Every pallet in a robot cell carries one of these, so that the robot's chuck can grip it. Datum: centre of the seat, Z toward the pallet, Y up, mm.

- Chuck: four 15 mm pads at (±48, ±20). Its ends slope away from the seat at 25° to Z, from X ±62.4.
- Pull stud on the axis: 25 mm spigot, 5 long; M12 screw from the pallet side with a 12 mm head and 2 mm washer; 30 kN peak.
- Two 8 × 32 pins at (±52, 0), standing out 7.8; 15.4 kN sideways.
- Pallet: end face with M8 threads at (±35, 0); underside at Y −20 with M10 threads at X ±64, 12 from the end face; 2 mm chamfer between.
- Peak moments: 600 Nm tilt, 1,600 Nm twist.
- Limits: 175 long, 70 wide, pallet face at Z 39 or less; 15 under the pallet, for 60.
- The robot carries it, so weight counts. 300 a year.

Weight and the 300 a year point to 7075 milled from a block and anodised. In steel it would be nearly three times as heavy.

The block's 27.5 mm comes from the stud: 14.5 mm sinks washer and screw head, 5.5 mm takes the spigot, and the 7.5 mm web between carries the pull. At the washer's edge the pull alone gives 30,000 / (π × 20 × 7.5) = 64 MPa in shear. The pins are pressed 24.2 mm deep, because their load acts well outside the hole.

The M8 heads are sunk below the seat, so the chuck touches it only with its pads. An 11.5 mm shelf reaches 54 mm under the pallet for the M10 screws. Its root has a 2 mm radius, which eases the notch and still clears the pallet's chamfer. Hollow corners save weight.

Ears 15 mm deep follow the chuck's slopes with 0.14 mm of clearance, as a second stop behind the pins.

CAD program (CadQuery, mm):

```python
"""Adapter."""

from math import radians, tan
import cadquery as cq

LENGTH, WIDTH, HEIGHT, CORNER_R = 159, 63, 60, 10
FACE_LENGTH, SLOPE = 125.2, 25
LEAD_IN = 0.5
EDGE = 0.3
SEAT_Z = HEIGHT + 0.5  # HEIGHT and SEAT_Z count from the chuck's robot side; its four pads stand out 0.5 and alone carry the adapter
M8_HOLE, M8_COUNTERBORE = 9, 14
BUSH_X = 52
PIN_D = 8
PIN_PRESS = 0.02
M10_HOLE = 11
M10_COUNTERBORE = 17.5
STUD_SPIGOT_D = 25
STUD_SPIGOT_L = 5
REAM_STOCK = 0.2
ADAPTER_T, EAR_H, EAR_GAP = 27.5, 15, 0.15
SHELF_Y, SHELF_L, SHELF_SIDE_L, SHELF_TIP_X, SHELF_ARC_R, SHELF_EDGE_R = -20, 54, 20, 44.5, 60, 5
SHELF_ROOT_R = 2  # eases the notch at the shelf's root; a chamfer of that size on the pallet's edge clears it
STUD_COUNTERBORE = 22
STUD_COUNTERBORE_DEPTH = 14.5
M12_HOLE = 13.5
LONG_SCREW_X = 35
LONG_SCREW_SEAT = 12.5
SHELF_SCREW_X = 64
SHELF_SCREW_Z = 39.5
SHELF_SCREW_SINK = 6.5
PIN_DEPTH = 24.2


def slope_x(z):
    """Half the chuck's length on its slopes at height z, counted from its robot side; the adapter itself is drawn from the seat."""
    return FACE_LENGTH / 2 + (HEIGHT - z) * tan(radians(SLOPE))


def ear_x(depth):
    """The inner face of the adapter's ear at that depth under the seat."""
    return slope_x(SEAT_Z - depth) + EAR_GAP


tip = ADAPTER_T + SHELF_L
adapter = (
    cq.Workplane("XY", origin=(0, 0, -EAR_H))
    .rect(LENGTH, WIDTH)
    .extrude(EAR_H + tip)
    .edges("|Z and >Y")
    .fillet(CORNER_R)
    .edges("|Z and <Y")
    .fillet(SHELF_EDGE_R)
)

# Seat between the wedge ears, and the hollow corners of the shelf
seat = (
    cq.Workplane("XZ")
    .polyline([(-ear_x(EAR_H), -EAR_H), (ear_x(EAR_H), -EAR_H), (ear_x(0), 0), (-ear_x(0), 0)])
    .close()
    .extrude(WIDTH, both=True)
)
adapter = adapter.cut(seat)
for s in (1, -1):
    corner = (
        cq.Workplane("XZ")
        .moveTo(s * LENGTH / 2, ADAPTER_T + SHELF_SIDE_L)
        .radiusArc((s * SHELF_TIP_X, tip), s * SHELF_ARC_R)
        .lineTo(s * LENGTH / 2, tip)
        .close()
        .extrude(WIDTH, both=True)
    )
    adapter = adapter.cut(corner)

# Step for the pallet, with a round root
step = (
    cq.Workplane("YZ")
    .moveTo(SHELF_Y, ADAPTER_T)
    .rect(WIDTH, SHELF_L, centered=False)
    .extrude(LENGTH, both=True)
    .edges("|X and <Y and <Z")
    .fillet(SHELF_ROOT_R)
)
adapter = adapter.cut(step)

# Stud, pins and pallet screws
from_back = cq.Workplane(cq.Plane((0, 0, 0), (1, 0, 0), (0, 0, -1)))
from_front = cq.Workplane("XY", origin=(0, 0, ADAPTER_T))
from_side = cq.Workplane("XZ", origin=(0, -WIDTH / 2, 0))
pins = [(-BUSH_X, 0), (BUSH_X, 0)]

adapter = (
    adapter.copyWorkplane(from_back)
    .pushPoints([(0, 0)])
    .cboreHole(M12_HOLE, STUD_SPIGOT_D, STUD_SPIGOT_L + 0.5)
    .pushPoints(pins)
    .hole(PIN_D - PIN_PRESS, PIN_DEPTH)
    .pushPoints(pins)
    .hole(PIN_D - REAM_STOCK, PIN_DEPTH + 1)
    .pushPoints([(-LONG_SCREW_X, 0), (LONG_SCREW_X, 0)])
    .cboreHole(M8_HOLE, M8_COUNTERBORE, LONG_SCREW_SEAT)
)
adapter = (
    adapter.copyWorkplane(from_front)
    .pushPoints([(0, 0)])
    .hole(STUD_COUNTERBORE, STUD_COUNTERBORE_DEPTH)
)
adapter = (
    adapter.copyWorkplane(from_side)
    .pushPoints([(-SHELF_SCREW_X, SHELF_SCREW_Z), (SHELF_SCREW_X, SHELF_SCREW_Z)])
    .cboreHole(M10_HOLE, M10_COUNTERBORE, SHELF_SCREW_SINK)
)

# Chamfers at the mouths of the stud and pin holes
for x, size in ((0, LEAD_IN), (-BUSH_X, EDGE), (BUSH_X, EDGE)):
    mouth = cq.selectors.BoxSelector((x - 0.1, -0.1, -0.1), (x + 0.1, 0.1, 0.1))
    adapter = adapter.edges(mouth).chamfer(size)

result = adapter
```
